Eight legs hold a conveyor above a vehicle's deck, and each needs a foot that bolts down. The leg is a 30 mm square steel tube welded upright on the middle of the foot. Under the foot lies a loose steel pad 6 mm thick, and under that a 15 mm steel rail with four M8 threads, 90 mm apart along the vehicle and 50 mm across, centred on the leg.

Each leg brings about 2.2 kN down while driving, and up to 6 kN at a standstill when a load crosses the conveyor's end. In an emergency stop, from any direction, add 790 N sideways, 275 mm above the foot's top face. The legs are coated after welding and work indoors. Volume: 240 a year.

The sideways force decides the thickness. It bends the foot with 790 × 283 = 224 N m. Along the vehicle, one pair of bolts holds that with 224 / 0.09 = 2.5 kN, 30 mm from the tube's face. In a plate 80 mm wide and 8 mm thick this gives 75 N m / 853 mm³ = 88 MPa, well under half of S235's yield. Across the vehicle the plate is stressed more. All four bolts stand 30 mm to the side of the tube, so each end of the plate is twisted with half the moment, 112 N m. In the same section this gives 112 N m / (0.312 × 80 × 8² mm³) = 70 MPa of shear, which counts as 121 MPa of tension, about half of the yield. The 8 mm still hold.

So it is an 8 mm plate of S235, which welds readily to the tube, laser cut to 120 × 80 mm. That leaves 15 mm from each bolt's centre to the edges. The four holes are 9 mm, normal clearance for M8. The corners have a 2 mm radius, and tumbling takes the burr off before welding.

The part in OpenSCAD (millimetres):

```openscad
// Foot.

$fn = 96;

eps = 0.01;

CLEAR_M8 = 9;  // ISO 273 clearance hole
FOOT = [120, 80];
FOOT_T = 8;
FOOT_R = 2;
FOOT_BOLTS = corners(45, 25);

function corners(x, y) = [for (a = [-1, 1], b = [-1, 1]) [a * x, b * y]];

// Round holes along z.
module bore(d, z0, z1, at = [[0, 0]]) {
    for (p = at)
        translate([p.x, p.y, z0 - eps])
            cylinder(d = d, h = z1 - z0 + 2 * eps);
}

// A rounded rectangle (width, depth), raised along z.
module pad(size, r, z0, z1) {
    translate([0, 0, z0])
        linear_extrude(z1 - z0)
            offset(r) offset(delta = -r)
                square(size, center = true);
}

module foot() {
    difference() {
        pad(FOOT, FOOT_R, 0, FOOT_T);
        bore(CLEAR_M8, 0, FOOT_T, FOOT_BOLTS);
    }
}

foot();
```
